- A strut between the breast and the right shoulder blade of a cord-driven humanoid, with a ball joint at each end.
- Datum: the inner ball's centre; axes right, back, up. The outer ball is at (104, 20, -22) mm.
- Each ball has an 8 mm stem that ends 27 mm from its centre, with a cross thread M3 at 22 mm. The strut may start 16 mm from each centre.
- The inner stem points along (40, 0, 5), the outer one along (-35, -6, 11).
- Two 0.8 mm cords end on it near (34, 0, 4) and (46, 3, 1). They must turn it about the line between the balls, so they should end at least 10 mm off that line.
- Worst load: ten runs of cord at 106 N, all pressing along that line, 1060 N.
- One a year.

A straight strut would put the cords within its own radius of the line between the balls, so they could hardly turn it. I bend a 12 mm rod into a shallow S that carries both cord points about 12 mm off the line. The S is not quite in one plane: the rod is turned by 159° between its two bends, where a flat S would take 180°. Each cord passes a 1.4 mm cross hole and is knotted behind it. The cords turn by about 60° and 90° over the mouths of these holes, and sharp mouths would chafe them through, so each mouth is rounded to a 1 mm radius.

Each end is bored 8.2 mm for the stem and cross-drilled 3.3 mm for its screw. The bends have a 30 mm radius and start beyond the bores, so the bores lie in straight rod.

The offset turns the load into bending. At the inner cross hole, 1060 N × 8 mm and the thrust itself come to about 125 MPa in the wall that is left. 6061-T6 yields well above that. The alloy would crack if bent hard, so the rod is bent in the softer T4 state and then aged to T6. Bending one rod also wastes far less metal than milling the S from a block.

The model, in build123d:

```python
"""Right collarbone. The origin is the inner ball's centre, but x points left here: the left one is built toward +x, then mirrored toward -x."""

from collections import namedtuple
from functools import cache
from build123d import *

UP = (0, 0, 1)
BACK = (0, 1, 0)
ZERO = (0, 0, 0)
BLADE_AT = (104, 20, -22)  # in the collarbone
Ball = namedtuple("Ball", "name d stem ring ring_t pcd boss boss_from stem_end cross seat flat")
SMALL = Ball("Small", 22, 8, 38, 4, 30, 16, 16, 27, 22, 7, 10)
COLLARBONE_D, COLLARBONE_BEND, COLLARBONE_BORE = 12, 30, 8.2
COLLARBONE_CORNERS = ((40, 0, 5), (69, 14, -11))  # a shallow S, not quite in one plane
COLLARBONE_EYES = (((34, 0.3, 3.8), (0.05, -0.9, -0.4)), ((46, 3.2, 1.2), (-0.3, 0.95, 0.1)))  # cross holes for two cords, which stand off the line of its balls and so turn it about that line
KNOT_EYE, KNOT_LIP = 1.4, 1  # a cord hole's diameter, and the radius of its mouths


def aim(at, z, y=None):
    """A place whose z points along z, and whose y leans toward y."""
    z = Vector(z).normalized()
    y = Vector(y or (UP if abs(z.Z) < 0.9 else BACK))
    return Plane(at, x_dir=y.cross(z), z_dir=z).location


def point(place, p):
    return (place * Location(Vector(p))).position


def peg(d, z0, z1, place=Location()):
    return Solid.make_cylinder(d / 2, z1 - z0, Plane((0, 0, z0))).moved(place)


def cone(d0, d1, z0, z1, place=Location()):
    return Solid.make_cone(d0 / 2, d1 / 2, z1 - z0, Plane((0, 0, z0))).moved(place)


COLLAR_STEM = aim(ZERO, COLLARBONE_CORNERS[0], UP)
BLADE_STEM = aim(BLADE_AT, Vector(COLLARBONE_CORNERS[1]) - BLADE_AT, UP)


def collarbone_corners():
    return [point(COLLAR_STEM, (0, 0, SMALL.boss_from)), *map(Vector, COLLARBONE_CORNERS), point(BLADE_STEM, (0, 0, SMALL.boss_from))]


@cache
def make_left_collarbone():
    """A rod with two bends, bored at each end for a ball's stem."""
    deep = SMALL.stem_end + 0.3
    with BuildPart() as bone:
        with BuildLine() as path:
            FilletPolyline(*collarbone_corners(), radius=COLLARBONE_BEND)
        with BuildSketch(Plane(COLLAR_STEM * Pos(0, 0, SMALL.boss_from) * Rot(0, 0, 135))) as rod:  # turned, so that the surface's seam runs clear of all holes
            Circle(COLLARBONE_D / 2)
        sweep(rod.sketch, path.line)
        add([hole for p in (COLLAR_STEM, BLADE_STEM) for hole in (peg(COLLARBONE_BORE, 0, deep, p), cone(COLLARBONE_BORE, 0, deep, deep + 0.3 * COLLARBONE_BORE, p),
                                                                 peg(3.3, -COLLARBONE_D, COLLARBONE_D, p * aim((0, 0, SMALL.cross), BACK)))], mode=Mode.SUBTRACT)
        add([peg(KNOT_EYE, -COLLARBONE_D, COLLARBONE_D, aim(*hole)) for hole in COLLARBONE_EYES], mode=Mode.SUBTRACT)
        # Both cord holes lie in a bend, where their mouths are the only short edges
        fillet([edge for face in bone.faces().filter_by(GeomType.TORUS) for edge in face.edges() if edge.length < 4 * KNOT_EYE], KNOT_LIP)
    return bone.part


result = mirror(make_left_collarbone(), Plane.YZ)
```
